- Closes the service opening under a mapping drone, through which dealers reach boards and plugs. 100 a year.
- Datum: the body's centre; y to the tail, mm. The opening runs from x = -41 to 41 and y = -96 to 106, in a flat belly.
- Screw posts (M3) behind the belly at (±28, ±115).
- Four payload hangers pass through at (±55, ±44): 5.5 mm spigots, with 8 mm shoulders that press from below.
- Rubber flanges, 16 mm across, strike the underside round those hangers when the payload rebounds.
- Two round sockets, 11 mm across, hang from the belly at (±11, -108).
- Leg sockets occupy x beyond ±57.5 for y from -2 to 26.
- Water that gets in must get out again.

A flat cover over a flat belly needs no forming, so it is laser-cut from 1.2 mm ASA sheet. That keeps it light, and ASA stands weather without paint.

It overlaps the opening by 11 mm at each side. Its edges at x = ±52 pass the leg sockets with 5.5 mm to spare. The hangers lie further out, so four round ears, 18 mm across, reach them. Each ear backs the whole 16 mm rubber flange when the payload rebounds.

Four screws at the ends and the hangers' shoulders hold the cover. The hanger holes are 6 mm, so the shoulders bear on their rims. Holes of 13 mm clear the two sockets by 1 mm all round, and the cover comes off without disturbing them. A 3 mm drain lies in each corner of the opening, where water collects when the aircraft stands tilted.

The model, in build123d:

```python
"""Belly cover. Four belly screws and the shoulders of the payload hangers hold it. The boards, radios and plugs are changed through its opening."""

from build123d import *

M3_CLEAR = 3.4
WALL = 1.2
COLUMNS = [(sx * x, sy * y) for x, y in ((75, 52), (28, 115)) for sx in (1, -1) for sy in (1, -1)]
WEBS = {  # distance from the centre, half length, and places along it of holes, lower tabs and upper tabs
    "inner": (55, 106, (-88, -66, -22, 0, 22, 66, 88), (-92, -26, 12, 30, 92), (-92, -54, 12, 54, 92)),
    "outer": (81.5, 67, (-50, -28, 44), (-58, -26, 12, 38, 58), (-58, 12, 38, 58)),
    "end": (106.5, 72, (-40, -14, 14, 40), (-62, -27, 27, 62), (-62, -40, 40, 62))}
SOCKET_POINTS = [(11, -108), (-11, -108)]
BAY_X, BAY_Y, BELLY_COVER, BELLY_EAR_D = 41, (-96, 106), [(52, 100), (33, 122)], 18  # the opening under the boards, and its cover's corners and ears
DRAIN_D, DRAIN_INSET = 3, 7  # in the corners of that opening
PAYLOAD_POSTS = (2 * WEBS["inner"][0], 88)
HANGER_HOLE = 6


def grid(width, length, centre=(0, 0)):
    return [(centre[0] + sx * width / 2, centre[1] + sy * length / 2) for sx in (1, -1) for sy in (1, -1)]


PAYLOAD_POINTS = grid(*PAYLOAD_POSTS)


def plan(half, inset, z, radius):
    """The symmetric outline of which half is the left side, drawn in by inset, with round corners."""
    corners = [Vector(*p) for p in half] + [Vector(-x, y) for x, y in half[::-1] if x]
    points = []
    for a, b, c in zip(corners[-1:] + corners, corners, corners[1:] + corners[:1]):
        n1, n2 = [Vector(-e.Y, e.X).normalized() for e in (b - a, c - b)]
        points.append(b + (n1 + n2) * (inset / (1 + n1.dot(n2))))
    with BuildSketch(Plane.XY.offset(z)) as outline:
        Polygon(*points, align=None)
        fillet(outline.vertices(), radius)
    return outline.sketch


def belly_cover_outline():
    sheet = plan([(x, -y) for x, y in BELLY_COVER[::-1]] + BELLY_COVER, 0, 0, 9)
    with BuildSketch() as outline:
        add(sheet)
        with Locations(*PAYLOAD_POINTS):
            Circle(BELLY_EAR_D / 2)
        fillet(outline.vertices().filter_by(lambda v: abs(abs(v.X) - BELLY_COVER[0][0]) < 0.01 and abs(v.Y) < PAYLOAD_POSTS[1] / 2 + BELLY_EAR_D), 4)
    return outline.sketch


outline = belly_cover_outline()
with BuildPart() as cover:
    with BuildSketch():
        add(outline)
        with Locations(*COLUMNS[4:]):
            Circle(M3_CLEAR / 2, mode=Mode.SUBTRACT)
        with Locations(*PAYLOAD_POINTS):
            Circle(HANGER_HOLE / 2, mode=Mode.SUBTRACT)
        with Locations(*SOCKET_POINTS):
            Circle(6.5, mode=Mode.SUBTRACT)
        with Locations(*grid(2 * (BAY_X - DRAIN_INSET), BAY_Y[1] - BAY_Y[0] - 2 * DRAIN_INSET, (0, sum(BAY_Y) / 2))):
            Circle(DRAIN_D / 2, mode=Mode.SUBTRACT)
    extrude(amount=WALL)

result = cover.part
```
